- Drive wheel of a 450 g toy, under its belly.
- Datum: end face of the gearbox's axle boss, x outward.
- Axle: 2.0 mm steel, ends at x 5.9, knurled near its end (adds 0.1). The wheel goes on from outside and must end up in the right place by itself.
- Tyre: rubber ring, 24.5 bore when free, 3.6 wide, 2.75 thick. It must stretch about 2%, and sit from x 3.5 to 7.1.
- The slot in the belly runs from x 1.9 to 7.7.
- Carries about 2 N in use; turns at 223 rpm with 15 mN m, 60 at most. The toy is dropped from 850 mm.
- We need 200,000 a year.

ABS is cheap, stiff and tough enough for a 2 N load, and moulds round without slides. Drops remain to be tested.

The hub's bore is 1.98, so it grips the knurl, and 5.6 deep with a closed end. The axle bottoms in it, and that alone sets the wheel 0.3 mm off the boss. The closed end also hides the steel.

The rim is 25.0 across and stretches the 24.5 tyre by 2%. A flange 27 across and 1 mm thick on the inner side stops the tyre at x 3.5, and a bevel on the outer edge lets it slip on. No outer flange is needed, and one would form an undercut in the mould.

Disc, rim and hub are all about 1.5 mm thick, so they cool evenly and the rim stays round.

CAD program (OpenSCAD, mm):

```openscad
// Wheel. Its axis is z, which runs outward like the brief's x; the end face of the axle boss (x 0) lies at z 15.5.

$fn = 96;
eps = 0.01;

PRESS = 0.02;  // moulded bores under the plain size of their shafts; the knurls add 0.1 and are not drawn
BOSS_D = 5;
RIM_D = 25;
WHEEL_X = 18;
TYRE_W = 3.6;
WHEEL_FLANGE = 1;
SHAFT_D = 2;
END_PLAY = 0.15;
AXLE_BOSS_X = 15.5;
WHEEL_FACE = WHEEL_X + WHEEL_FLANGE + TYRE_W;
AXLE_X = [0.3, WHEEL_FACE - 1.2];

// The chamfer at the mouth z of a hole that runs up from it.
module lead_in(d, z, size = 0.3) {
    translate([0, 0, z - eps])
        cylinder(r1 = d / 2 + size + eps, r2 = d / 2 - 0.1, h = size + 0.1 + eps);
}

module bore(d, z0, z1) {
    translate([0, 0, z0 - eps])
        cylinder(d = d, h = z1 - z0 + eps);
    lead_in(d, z0, 0.15);
}

seat = WHEEL_X + WHEEL_FLANGE;
face = WHEEL_FACE;
r = RIM_D / 2;
hub = BOSS_D / 2;
inner = AXLE_BOSS_X + 2 * END_PLAY;

module wheel() {
    difference() {
        rotate_extrude()
            polygon([
                [0, inner], [hub - 0.1, inner], [hub, WHEEL_X], [r + 1, WHEEL_X],
                [r + 1, seat], [r, seat], [r, face - 0.7], [r - 0.4, face],
                [r - 1.5, face], [r - 1.6, WHEEL_X + 1.6], [hub + 0.1, WHEEL_X + 1.6],
                [hub, face], [0, face]
            ]);
        bore(SHAFT_D - PRESS, inner, AXLE_X[1]);  // the axle bottoms in it
    }
}

wheel();
```
